Four separate arms of a racing quadcopter meet in two pairs, and one small part must locate both pairs and tie them together. Take z = 0 on top of a 1.9 mm plate with 6.1 mm holes, opened to 6.7 mm at the top edge, at (0, ±14.2). Under it lie the arm roots, 5.5 mm thick, with slots 6.0 mm wide at the same two places, and under those a bottom plate through which M3 screws come up to z = 0.35. Live parts of a circuit board hang 3 mm above the upper plate. When an arm is pushed with 100 N in a crash, its root pries the plates apart with about 320 N close to one of these points. The yearly need is 300.

The part has to fill the slots, clamp the plates and stay under the board, so it becomes a flat bar with two plugs. The plugs are 5.94 mm in diameter, 0.06 mm under the slots, because their play swings the arm at the motor. They are 7.2 mm long where plate and roots measure 7.4 mm: the screws then clamp the arms and not the plug ends.

Each plug is threaded M3 right through, which gives the screw just over 7 mm of thread. The bar's ends have a 4.1 mm radius and bear round the opened holes on about 17.5 mm², so 320 N makes 18 MPa. A bar 2 mm thick leaves 1 mm under the live parts. Between the ends it narrows to 5.2 mm on either side of a round boss; boss and ends each have a shallow dish on top.

I mill it from 7075-T6, with plugs, outline and threads from below in one set-up so that their spacing is true, then face the top.

The model, in FreeCAD:

```python
"""Keystone. Ties the front pair of arm roots to the rear pair; its plugs stand between the roots."""

import math
import FreeCAD as App
import Part
from FreeCAD import Vector

KEY_Y = 14.2                           # keystone plugs
KEY_T, KEY_W, KEY_END_R, KEY_MID_R, KEY_BLEND_R = 2, 5.2, 4.1, 3.5, 5
KEY_DISH_D, KEY_DISH_H = 5.5, 0.2
PLUG_D, PLUG_PLAY, PLUG_H = 6, 0.06, 7.2
KEYS = [(0, -KEY_Y), (0, KEY_Y)]


def run_out(circle, level, radius):
    """How far from a circle's centre a fillet meets a straight edge that lies level from that centre."""
    return math.sqrt((circle + radius) ** 2 - (level + radius) ** 2)


def blend(y, circle, centre):
    """Start, middle and end of the fillet about centre, from the circle about (0, y) to the straight edge."""
    hub = Vector(0, y, 0)
    start = hub + (centre - hub) * (circle / (circle + KEY_BLEND_R))
    end = Vector(KEY_W / 2, centre.y, 0)
    way = (start - centre) + (end - centre)
    return [start, centre + way * (KEY_BLEND_R / way.Length), end]


def both_ends(quarter):
    """A rear left quarter outline, with its mirror image in front."""
    return [Vector(p.x, -p.y, 0) for p in reversed(quarter) if abs(p.y) > 1e-6] + quarter


x = KEY_W / 2 + KEY_BLEND_R
mid_blend = Vector(x, run_out(KEY_MID_R, KEY_W / 2, KEY_BLEND_R), 0)
end_blend = Vector(x, KEY_Y - run_out(KEY_END_R, KEY_W / 2, KEY_BLEND_R), 0)
quarter = ([Vector(KEY_MID_R, 0, 0)] + blend(0, KEY_MID_R, mid_blend)
           + blend(KEY_Y, KEY_END_R, end_blend)[::-1] + [Vector(0, KEY_Y + KEY_END_R, 0)])
half = both_ends(quarter)[1:]
other = [Vector(-p.x, -p.y, 0) for p in half]

edges = []
for p, following in ((half, other), (other, half)):
    edges += [
        Part.Arc(p[0], p[1], p[2]).toShape(),
        Part.LineSegment(p[2], p[3]).toShape(),
        Part.Arc(p[3], p[4], p[5]).toShape(),
        Part.Arc(p[5], p[6], p[7]).toShape(),
        Part.Arc(p[7], p[8], p[9]).toShape(),
        Part.LineSegment(p[9], p[10]).toShape(),
        Part.Arc(p[10], p[11], p[12]).toShape(),
        Part.Arc(p[12], p[13], following[0]).toShape(),
    ]
key = Part.Face(Part.Wire(edges)).extrude(Vector(0, 0, KEY_T))

plugs = [Part.makeCylinder((PLUG_D - PLUG_PLAY) / 2, PLUG_H, Vector(px, py, -PLUG_H)) for px, py in KEYS]
key = key.multiFuse(plugs).removeSplitter()
key = key.makeChamfer(0.4, [e for e in key.Edges if e.CenterOfMass.z < -PLUG_H + 0.01])

for px, py in KEYS + [(0, 0)]:
    key = key.cut(Part.makeCylinder(KEY_DISH_D / 2, KEY_DISH_H + 1, Vector(px, py, KEY_T - KEY_DISH_H)))
for px, py in KEYS:
    key = key.cut(Part.makeCylinder(1.5, PLUG_H + KEY_T + 2, Vector(px, py, -PLUG_H - 1)))

result = key
Part.show(result)
```
